Electronics on a field robot sit in a tub, 140 by 200 mm outside with 1.8 mm walls, 8 mm corner radii and a flat rim that stands out 3 mm all round, and this part closes it to IP65. Taking the tub's centre and rim as the datum, x along the 140 mm, M4 threaded ears stand outside the wall at x = ±81 and y = ±60 mm, 4 mm below the rim; a ring of 3 mm sponge, to be squeezed to 2 mm, lies on the rim. On top goes an aerial housing with six 3.5 mm thread-forming screws at x = -42, 8 and 58 and y = ±43 mm, and a 22 mm stop button at x = 8, y = 74 mm, which people will hit in a hurry. Rain, sun and splashed mud are normal, and 50 are needed a year.

Fifty a year does not pay for a mould, so the lid is printed in ASA and sealed with clear lacquer, because printed walls can weep. It is printed on its top, with support only under the ears.

Sealing decides the section. The sponge sits in a groove between an outer skirt, 6 mm deep, which sheds water past the rim, and an inner lip, 4 mm deep, which centres the lid with 0.7 mm of play. The four ears land on the tub's ears just when the sponge is down to 2 mm, so nobody can overtighten it. Their screws lie outside the seal and cannot leak.

The walls are 1.8 mm thick, and the lid rises 28 mm above the sponge. Six bosses under the top take the aerial housing's screws in blind 2.8 mm holes, again with no way through. The button has a 22.5 mm hole. The top edge is chamfered 4 mm.

The top is thicker than the walls, 3 mm, because of the stop button. A hurried palm can bring 200 N, which would stress a 1.8 mm plate held at its edges to about 200 / 1.8² = 62 MPa, and printed ASA bears some 40 MPa. At 3 mm the stress is 200 / 3² = 22 MPa. The extra thickness lies inside, so the outside stays as high as it was for the aerial housing.

CAD program (CadQuery, mm):

```python
"""Control lid; z = 0 is the floor of the sponge's groove, 2 mm above the tub's rim."""

import cadquery as cq

SIDES = (-1, 1)
CLEAR = {2.9: 3.2, 3.5: 4, 4: 4.5, 4.2: 4.5, 5: 5.5, 6: 6.6}  # clearance holes by screw size
PILOT = {2.9: 2.3, 3.5: 2.8, 4.2: 3.3}  # pilot holes of thread-forming screws
CONTROL = (140, 200, 92, 28, 60)
CONTROL_X = -241
WALL, BOX_R, RIM_B, SKIRT_H, LID_CHAMFER = 1.8, 8, 3, 6, 4
TOP_T = 3  # bears a palm's 200 N on the stop button
LIP_T, LIP_H, LID_PLAY = 1.6, 4, 0.7  # skirt and lip make the groove of a lid's gasket
EAR_B, EAR_L, EAR_SCREW = 16, 16, 11
STOP_HOLE = 22.5
STOP_AT = (8, 74)  # on the control box's lid, beside the radome
RADOME_X = -233
RADOME_SCREWS = [(x, s * 43) for x in (-50, 0, 50) for s in SIDES]


def posts(points, d, z0, z1):
    return cq.Workplane("XY", origin=(0, 0, z0)).pushPoints(points).circle(d / 2).extrude(z1 - z0)


def rounded(size, radius, z=0, grow=0):
    sketch = cq.Sketch().rect(size[0] + 2 * grow, size[1] + 2 * grow).vertices().fillet(radius + grow)
    return sketch.moved(cq.Location((0, 0, z)))


def slab(sketch, height):
    return cq.Workplane("XY").placeSketch(sketch).extrude(height)


def flare(lower, upper):
    return cq.Workplane("XY").placeSketch(lower, upper).loft(ruled=True)


box = CONTROL
bosses = [(x + RADOME_X - CONTROL_X, y) for x, y in RADOME_SCREWS]
buttons = [STOP_AT]

half, height, skirt, lip = box[0] / 2, box[3], RIM_B + LID_PLAY + WALL, LID_PLAY + LIP_T

lid = (
    slab(rounded(box, BOX_R, -SKIRT_H, skirt), SKIRT_H + WALL)
    .union(flare(rounded(box, BOX_R, WALL, skirt), rounded(box, BOX_R, WALL + skirt)))
    .union(slab(rounded(box, BOX_R, WALL + skirt), height - WALL - skirt))
    .faces(">Z")
    .edges()
    .chamfer(LID_CHAMFER)
)
ears = (
    cq.Workplane("XY", origin=(0, 0, -SKIRT_H))
    .rarray(2 * half + EAR_L, 2 * box[4], 2, 2)
    .rect(EAR_L, EAR_B)
    .extrude(SKIRT_H)
)
lid = (
    lid.union(ears)
    .cut(slab(rounded(box, BOX_R, -SKIRT_H, skirt - WALL), SKIRT_H))
    .union(slab(rounded(box, BOX_R, -LIP_H, -WALL - LID_PLAY), LIP_H))
)

room = (
    slab(rounded(box, BOX_R, -LIP_H, -WALL - lip), LIP_H + 1)
    .union(flare(rounded(box, BOX_R, 1, -WALL - lip), rounded(box, BOX_R, 1 + lip, -WALL)))
    .union(slab(rounded(box, BOX_R, 1 + lip, -WALL), height - TOP_T - lip - 1))
    .faces(">Z")
    .edges()
    .chamfer(LID_CHAMFER - 1)
)
ear_holes = (
    cq.Workplane("XY", origin=(0, 0, -SKIRT_H))
    .rarray(2 * (half + EAR_SCREW), 2 * box[4], 2, 2)
    .circle(CLEAR[4] / 2)
    .extrude(SKIRT_H)
)
lid = (
    lid.cut(room)
    .cut(ear_holes)
    .union(posts(bosses, 9, height - 11.5, height - TOP_T))
    .cut(posts(bosses, PILOT[3.5], height - 9.5, height))
    .cut(posts(buttons, STOP_HOLE, height - TOP_T, height))
)

result = lid
```
